A toothed belt drives a ball screw at the end of a wafer robot's bed, at up to 1,800 rpm. It needs a cover against fingers from the front, above and below.

Datum: the screw's axis on the outer face of the steel drive plate; x outwards, y towards the motor, z up. The plate reaches from y -35 to 175 and z -77 to 38.

Inside the cover:
- Pulleys 32 mm across at y 0 and 135, out to x 21; the motor's shaft ends at x 24.
- A nut plate, y 104 to 166, z ±31, which shifts 1.5 mm each way along y as the belt is tensioned.
- The end of a shock absorber, 14 mm across, at y 63, z -30, out to x 12.

Three M5 screws hold the plate to the bed at y -20, 65 and 155, z -69.5. They are long enough for 1.5 mm more under their heads. Clean room; 40 a year.

The plate's own screws have 1.5 mm to spare, so a 1.5 mm sheet can share them and needs no threads of its own. Stainless 304, laser-cut, folded and passivated, suits the clean room without paint.

The section is a channel with a flange below. Inside it is 27 mm deep, 3 mm beyond the motor's shaft. It reaches from z -38 to 34: 3 mm above the nut plate, and 1 mm under the shock absorber, which sets the lower edge. The flange drops down the plate's face to the three 5.5 mm holes.

The guard is 206 mm long, from y -33 to 173, so both pulleys and the shifting nut plate lie inside.

The nearest pulley is 17 mm in from the end. That is within a finger's reach, so open ends would leave the running belt and pulleys open to a hand from either end. A flap folded in from the front of the same sheet closes each end to 1 mm from the plate. It is 26 mm deep and 69 mm high, which is the flat of the front between its bends, and it clears the shifting nut plate by 4 mm. The top, the floor and the flange stop 3 mm short of each end to make room for the flaps' bends. The gaps left round the flaps are under 3 mm, too narrow for a finger.

One thing is given up for a single folded piece. Taking the guard off releases the drive plate's screws, so the plate can shift and has to be lined up again afterwards.

CAD program (CadQuery, mm):

```python
"""Feed belt guard, in the bed's coordinates, with y from the bed's middle: the brief's datum lies at x 1246, y -105, z 239."""

import cadquery as cq

SHEET = 1.5
TIMBER = (250, 62, 112)
SILL_H = 50
SILL_Z = TIMBER[2]
FLOOR_Z = SILL_Z + SILL_H
BED_X1 = 1240
BED_T = 15
FEED_SCREW_Z = 239
CLEARANCE = {3: 3.4, 4: 4.5, 5: 5.5, 6: 6.6, 8: 9}
DRIVE_PLATE = 6

x, low, high = BED_X1 + DRIVE_PLATE, FEED_SCREW_Z - 38, FEED_SCREW_Z + 34
start, end = -138, 68
room = 2 * SHEET  # for the flaps' bends, at each end of the channel

guard = (
    cq.Workplane("XZ", origin=(0, start + room, 0))
    .polyline([
        (x + 1, high),
        (x + 27, high),
        (x + 27, low),
        (x, low),
        (x, FLOOR_Z + 1),
        (x + SHEET, FLOOR_Z + 1),
        (x + SHEET, low - SHEET),
        (x + 27 + SHEET, low - SHEET),
        (x + 27 + SHEET, high + SHEET),
        (x + 1, high + SHEET),
    ])
    .close()
    .extrude(-(end - start - 2 * room))
)

# Bends, with an inside radius of the sheet's thickness
bends = [  # x, z, radius
    (x + 27, high, SHEET),
    (x + 27 + SHEET, high + SHEET, 2 * SHEET),
    (x + 27, low, SHEET),
    (x + 27 + SHEET, low - SHEET, 2 * SHEET),
    (x + SHEET, low - SHEET, SHEET),
    (x, low, 2 * SHEET),
]
for u, v, radius in bends:
    corner = cq.selectors.NearestToPointSelector((u, (start + end) / 2, v))
    guard = guard.edges("|Y").edges(corner).fillet(radius)

# The front's flat between those bends, with a flap folded in at each end against fingers
flaps = (
    cq.Workplane("XY", origin=(0, 0, low + SHEET))
    .polyline([
        (x + 1, start),
        (x + 27 + SHEET, start),
        (x + 27 + SHEET, end),
        (x + 1, end),
        (x + 1, end - SHEET),
        (x + 27, end - SHEET),
        (x + 27, start + SHEET),
        (x + 1, start + SHEET),
    ])
    .close()
    .extrude(high - low - 2 * SHEET)
)
flap_bends = [  # x, y, radius
    (x + 27, start + SHEET, SHEET),
    (x + 27 + SHEET, start, 2 * SHEET),
    (x + 27, end - SHEET, SHEET),
    (x + 27 + SHEET, end, 2 * SHEET),
]
for u, v, radius in flap_bends:
    corner = cq.selectors.NearestToPointSelector((u, v, (low + high) / 2))
    flaps = flaps.edges("|Z").edges(corner).fillet(radius)
guard = guard.union(flaps)

# Clearance holes for the feed plate screws
holes = (
    cq.Workplane("YZ", origin=(x + SHEET, 0, FLOOR_Z + BED_T / 2))
    .pushPoints([(y, 0) for y in (-125, -40, 50)])
    .circle(CLEARANCE[5] / 2)
    .extrude(-(DRIVE_PLATE + SHEET))
)

result = guard.cut(holes)
```
